Two depth cameras look out of one window of a mobile robot. The upper has to look 25° down, the lower 25° up. This part holds both on the robot's column.

Datum: the column's front face (x = 0), at the window's centre height (z = 0).

- Column: 80 mm wide, with two M4 threads at y = ±18, z = 0.
- Cameras: 90 wide, 25 high, 25 deep, 75 g each, with two M3 threads 45 mm apart in the back.
- Window: a clear opening 108 wide and 84 high. The panel's inner face is at x = 49.
- Another sensor begins at z = −59.
- The cameras are fitted first; the column's screws must then still be reachable from the front.
- Vibration from a concrete floor at walking pace.
- We build 20 robots a year.

One strip of sheet gives both angles: a back on the column and two wings bent forward by 25°. It is laser-cut from 2 mm 5052, which bends well; the cameras weigh too little to ask for more.

The strip is 64 mm wide, enough for the 45 mm hole spacing. The back is 36 mm high between the bend lines. That leaves about 28 mm between the cameras' front edges, so a screwdriver reaches the two M4 screws.

Each wing is 36 mm long, with the camera's centre 20 mm from the bend. The optical axes pass the window about 18 mm from its centre, well inside its 42 mm half height, and cross beyond it. The cameras' foremost corners reach x = 38, 11 mm short of the panel. The lower wing ends near z = −51, 8 mm above the other sensor.

The model, in CadQuery:

```python
"""Camera bracket. A back for the column and two wings: the upper camera looks down, the lower one up.

The origin is on the column's axis, at the floor: the brief's datum lies at x = 40, z = 638.
"""

import math
import cadquery as cq

CLEAR = {3: 3.4, 4: 4.5, 5: 5.5, 6: 6.6, 8: 9}  # clearance holes, ISO 273 medium
SHEET, BEND_R = 2, 2
WINDOW_Z = 638
COLUMN_W = 80
COLUMN_FACE = COLUMN_W / 2
CAMERA_TILT, CAMERA_BACK, CAMERA_WING, CAMERA_BRACKET_W, CAMERA_SCREW_PITCH = 25, 36, 36, 64, 45
CAMERA_SEAT = 20
CAMERA_BRACKET_SCREW = 18

x, tilt = COLUMN_FACE + SHEET / 2, math.radians(CAMERA_TILT)
tip_x, tip_z = x + CAMERA_WING * math.sin(tilt), CAMERA_BACK / 2 + CAMERA_WING * math.cos(tilt)
across_x, across_z = SHEET / 2 * math.cos(tilt), SHEET / 2 * math.sin(tilt)  # half the sheet, square to a wing
mitre = SHEET / 2 * math.tan(tilt / 2)

# Upper half of the section, from the outside of the bend round the tip to its inside
upper = [
    (x - SHEET / 2, CAMERA_BACK / 2 + mitre),
    (tip_x - across_x, tip_z + across_z),
    (tip_x + across_x, tip_z - across_z),
    (x + SHEET / 2, CAMERA_BACK / 2 - mitre),
]
lower = [(px, -pz) for px, pz in reversed(upper)]

bracket = (
    cq.Workplane("XZ", origin=(0, 0, WINDOW_Z))
    .polyline(upper + lower)
    .close()
    .extrude(CAMERA_BRACKET_W / 2, both=True)
)
# Bends: the inside first, then the outside
bracket = bracket.edges("|Y").edges(">>X[1]").fillet(BEND_R)
bracket = bracket.edges("|Y").edges("<X").fillet(BEND_R + SHEET)

# Screws to the column
bracket = bracket.cut(
    cq.Workplane("YZ", origin=(COLUMN_FACE, 0, WINDOW_Z))
    .pushPoints([(s * CAMERA_BRACKET_SCREW, 0) for s in (-1, 1)])
    .circle(CLEAR[4] / 2)
    .extrude(SHEET)
)

# Camera screws, square to each wing
seat_x = x + CAMERA_SEAT * math.sin(tilt) + across_x
seat_z = CAMERA_BACK / 2 + CAMERA_SEAT * math.cos(tilt) - across_z
for half in (1, -1):
    seat = cq.Plane(
        origin=(seat_x, 0, WINDOW_Z + half * seat_z),
        xDir=(0, 1, 0),
        normal=(math.cos(tilt), 0, -half * math.sin(tilt)),
    )
    bracket = bracket.cut(
        cq.Workplane(seat)
        .pushPoints([(s * CAMERA_SCREW_PITCH / 2, 0) for s in (-1, 1)])
        .circle(CLEAR[3] / 2)
        .extrude(-SHEET)
    )

result = bracket
```
